This part ties a robot's plastic side cover to its steel rear frame, whose flat rear face ends 30 mm short of an M6 thread in the cover; the thread's mouth lies level with that face. At the same height, 70 mm inboard of the thread, another M6 screw comes from behind, presses the rear cover against the part and runs on into the frame. Someone who pulls at the side cover puts up to 200 N on each tie, square to the frame's face, the surroundings are damp, and with four to a machine 6,000 are needed a year.

Since thread and frame lie level, a flat plate does the job: 100 × 40 mm, laser cut from S235, welded to the frame and coated with it. Two 6.6 mm holes stand 35 mm either side of the middle. The plate is symmetrical, so it fits left and right and can't be welded on the wrong way round. It ends 15 mm beyond each hole and laps the frame's flat by 55 mm, which leaves room for the weld. The corners are rounded to 8 mm.

The free part is a short cantilever. 200 N at 30 mm gives 6,000 N mm, and with 3 mm of thickness 6,000 / (40 × 3² / 6) = 100 MPa. In 2 mm it would be 225 MPa, practically at yield.

CAD program (build123d, mm):

```python
"""Side ear."""

import math
from build123d import *

ADD = Mode.ADD
CUT = Mode.SUBTRACT
X, Y, Z = Vector(1, 0, 0), Vector(0, 1, 0), Vector(0, 0, 1)
FRAME_T = 3


def figure(outline, grow=0.0, kind=Kind.ARC):
    """A sketch through the corners (u, v) or (u, v, radius), grown all round."""
    turn = sum(a[0] * b[1] - b[0] * a[1] for a, b in zip(outline, [*outline[1:], outline[0]]))
    with BuildSketch() as sketch:
        Polygon(*[p[:2] for p in outline[:: 1 if turn > 0 else -1]], align=None)
        for u, v, radius in (p for p in outline if len(p) > 2 and p[2] > 0):
            fillet(sketch.vertices().sort_by_distance((u, v, 0))[0], radius)
        if grow:
            offset(amount=grow, kind=kind)
    return sketch.sketch


def prism(axis, outline, start, end, mode=ADD, grow=0.0, taper=0.0):
    """Extrudes an outline or a sketch along an axis. Its corners are (y, z) for "x", (x, z) for "y", (x, y) for "z"."""
    plane = {"x": Plane.YZ.offset(start), "y": Plane.XZ.offset(-start), "z": Plane.XY.offset(start)}[axis]
    sketch = figure(outline, grow) if isinstance(outline, list) else outline
    way = {"x": X, "y": Y, "z": Z}[axis] * math.copysign(1, end - start)
    return extrude(plane * sketch, abs(end - start), dir=way, taper=taper, mode=mode)


def box(u0, u1, v0, v1, radius=0):
    return [(u0, v0, radius), (u1, v0, radius), (u1, v1, radius), (u0, v1, radius)]


def seat(point, way):
    """A place at the point, with its z along the way."""
    return Location(Plane(origin=point, z_dir=way))


def rods(points, way, d, length, mode=ADD, d_end=None):
    """Cylinders or cones that start at the points and run along the way."""
    with Locations(*[seat(p, way) for p in points]):
        if d_end is None:
            Cylinder(d / 2, length, align=(Align.CENTER, Align.CENTER, Align.MIN), mode=mode)
        else:
            Cone(d / 2, d_end / 2, length, align=(Align.CENTER, Align.CENTER, Align.MIN), mode=mode)


def both(*points):
    """The points and their mirror images across x = 0."""
    return [(s * p[0], *p[1:]) for s in (1, -1) for p in points]


CLEARANCE = {2.9: 3.4, 3: 3.4, 4: 4.5, 4.8: 5.5, 5: 5.5, 6: 6.6, 8: 9, 12: 13.5}

with BuildPart() as ear:
    prism("y", box(-50, 50, -20, 20, 8), 0, FRAME_T)
    rods(both((35, 0, 0)), Y, CLEARANCE[6], FRAME_T, CUT)

result = ear.part
```
